In a welding jig, a long bracket is held on two rest pins by a hand toggle clamp, and this part carries all three on top of a 40 mm square steel post. Measured from the outer pin toward the tube that the bracket is welded to, the inner pin stands at 250 mm, the post's centre at 55 mm and the axis of the 50 mm tube at 300 mm, 11.5 mm above this part's upper face; the clamp is screwed down with two M6, 40 mm apart, 46 mm the other way. The pins have 12 mm shanks, pressed 10 mm deep, and must sit true to the post's foot, and the clamp presses on the outer pin with 2,500 N; 36 a year.

The clamp pushes down on the outer pin and pulls up on its own screws, so the force closes inside this part and the post hardly feels it. What counts is the strip between pin and screws.

In S235, 56 mm wide and 12 mm thick, the section through the two M6 holes sees 2,500 × 46 / (44 × 12² / 6) = 109 MPa, under half the yield stress. Twelve millimetres also takes the 10 mm pin shanks.

The inner pin carries little of the clamp's force, so the same strip simply runs on to it, past the post. It stops 16 mm beyond that pin, about 12 mm short of the tube. In all it is 338 mm long.

The outline is laser-cut from 15 mm plate, which leaves 3 mm to face off. The face, the threads and the two 12 mm pin holes are made after welding, from the dowel holes of the post's foot, so that weld distortion does not shift the bracket.

The model, in CadQuery:

```python
"""Long head. Its origin is on the outer pin's axis, in the lower face; x runs away from the tube, toward the clamp's screws."""

import cadquery as cq

INNER_REST = 50
POST_HEADS = {80: ("Short head", 176), 170: ("Middle head", 176), 300: ("Long head", 245)}
POST_W = 40
POST_HEAD = 12
POST_HEAD_W = 56
REST_SHANK = 12
TOGGLE_BOLTS = [(46, -20), (46, 20)]
TOGGLE_END = 72


def rests(reach):
    return [(0, 0), (INNER_REST - reach, 0)]


reach = max(POST_HEADS)

start = INNER_REST - reach - 16
end = max(TOGGLE_END, POST_HEADS[reach][1] - reach + POST_W / 2 + 6)

result = (
    cq.Workplane("XY")
    .moveTo((start + end) / 2, 0)
    .rect(end - start, POST_HEAD_W)
    .extrude(POST_HEAD)
    .edges("|Z")
    .fillet(5)
    .pushPoints(rests(reach))
    .circle(REST_SHANK / 2)
    .cutBlind(POST_HEAD)
    .pushPoints(TOGGLE_BOLTS)
    .circle(6 / 2)
    .cutBlind(POST_HEAD)
)
```
